Two cross members carry the hull of a tracked carrier on its track frames. Heights are from the ground, widths from the machine's middle.

- The hull's flat underside is 162 mm up and 360 mm wide.
- Each track frame has an inner plate at 217 to 222 mm and an outer plate whose inner face is at 344 mm. The member joins both; the inner plate will be cut to suit it.
- The members lie 95 mm ahead of and behind the middle road wheel's axle. That wheel is 130 mm across, with its axle 93 mm up.
- A cooling block reaches 70 mm either way from the axle's line, under the hull.
- Nothing may hang below 100 mm.
- Worst load: the loaded machine, 3.8 kN, on one track and over one member. The track's middle is 103 mm outside the hull.
- Mud and water. 400 a year.

The load is bending: 3.8 kN x 103 mm = 390 N m at the hull's edge. A 40 x 40 x 3 mm mild steel tube has a section modulus of about 4,800 mm³, so it sees 82 MPa and leaves a good margin for bumps.

It is sawn to 688 mm, so each end butts against an outer plate while the tube passes through the inner one. Each frame is then held at two places 122 mm apart and can't fold inward.

Forty millimetres of height puts the underside at 122 mm, clear of the 100 mm limit. Forty of width leaves 5 mm to the cooling block and about 17 to the middle wheel. One 4 mm hole in the underside vents the tube during welding and drains it afterwards.

CAD program (CadQuery, mm):

```python
"""Cross member. It lies along X, with Z up; the origin is the tube's middle, 142 mm above the ground."""

import cadquery as cq

FRAME_T = 5
BEAM = (40, 40, 3, 5)
VENT = 4
TRACK_Y = 283
FRAME_W = 132
BEAM_L = 2 * TRACK_Y + FRAME_W - 2 * FRAME_T


def square_tube(stock, length):
    """A square tube along X, centred on the origin."""
    width, height, wall, corner = stock
    bore = (
        cq.Workplane("XY")
        .box(length, width - 2 * wall, height - 2 * wall)
        .edges("|X")
        .fillet(corner - wall)
    )
    return cq.Workplane("XY").box(length, width, height).edges("|X").fillet(corner).cut(bore)


vent = cq.Workplane("XY").circle(VENT / 2).extrude(-BEAM[1])
beam = square_tube(BEAM, BEAM_L).cut(vent)  # vent and drain

result = beam
```
